The round shoulder housing of our welding robot has a hand hole through which the cable loop is laid and tied. It needs a lid that keeps spatter out and comes off at each service.

The hole is 94 mm long along the barrel's axis and 66 mm wide, with 15 mm corners. Round it the casting has a cylindrical land of 95 mm radius. Four M4 threads sit in that land at ±28° from the hole's middle, 102 mm apart along the axis. The land allows a lid up to 118 mm long and 70° round. The barrel's skin beside it has a radius of 97 mm at most, and the lid should not stand proud of that.

No load beyond a knock. 300 a year.

A flat lid would touch a cylinder only along a line, so this one is rolled to the land's 95 mm radius. It is S235 sheet, laser-cut with its four holes, rolled and painted. No press tool is needed for 300 a year.

At 1.5 mm thick its outside lies at 96.5 mm, just within the 97 mm limit. It is 114 mm long and covers 66° of arc. That overlaps the hole by 10 mm at each end and puts both ends 6 mm beyond the screws' centres.

The holes are 4.5 mm for M4, one near each corner. They leave the opening's full width free for the hand once the lid is off.

The part in CadQuery (millimetres):

```python
"""Shoulder hatch lid. Closes the hand hole through which the harness's loop is formed and tied.

Drawn in its place on the barrel, whose axis is y: the middle of hole and lid lies at y = 1, 20 degrees from upright (+z) toward the front (+x)."""

import math
import cadquery as cq

CLEAR = {3: 3.4, 4: 4.5, 5: 5.5, 6: 6.6, 8: 9, 10: 11, 12: 13.5, 16: 18}

BARREL_FACE = 92
HATCH = 20  # the angle of the hand hole, which the loop's bow never passes
HATCH_R = 95
BARREL_WALL = 12
HATCH_BACK = -46
HATCH_LAND = 10
HATCH_T = 1.5
HATCH_ANGLE = 33
HATCH_SCREW_ANGLE = 28


def clock(radius, angle):
    """A place in x and z, its angle counted from upright toward the front."""
    return radius * math.sin(math.radians(angle)), radius * math.cos(math.radians(angle))


def ring_floor():
    return BARREL_FACE - BARREL_WALL - 2


def outward(angle, radius):
    """A plane that faces away from a barrel's axis; its x runs along that axis."""
    (x, z), (u, v) = clock(radius, angle), clock(1, angle)
    return cq.Plane(origin=(x, 0, z), xDir=(0, 1, 0), normal=(u, 0, v))


def hatch_ys(grow=0):
    return HATCH_BACK - grow, ring_floor() - 30 + grow


back, front = hatch_ys(HATCH_LAND)
start, end = HATCH - HATCH_ANGLE, HATCH + HATCH_ANGLE
outer_r = HATCH_R + HATCH_T

lid = (
    cq.Workplane("XZ", origin=(0, front, 0))
    .moveTo(*clock(HATCH_R, start))
    .threePointArc(clock(HATCH_R, HATCH), clock(HATCH_R, end))
    .lineTo(*clock(outer_r, end))
    .threePointArc(clock(outer_r, HATCH), clock(outer_r, start))
    .close()
    .extrude(front - back)
)

for side in (-1, 1):
    holes = (
        cq.Workplane(outward(HATCH + side * HATCH_SCREW_ANGLE, outer_r))
        .pushPoints([(y, 0) for y in hatch_ys(HATCH_LAND / 2 - 1)])
        .circle(CLEAR[4] / 2)
        .extrude(-2 * HATCH_T)
    )
    lid = lid.cut(holes)

result = lid
```
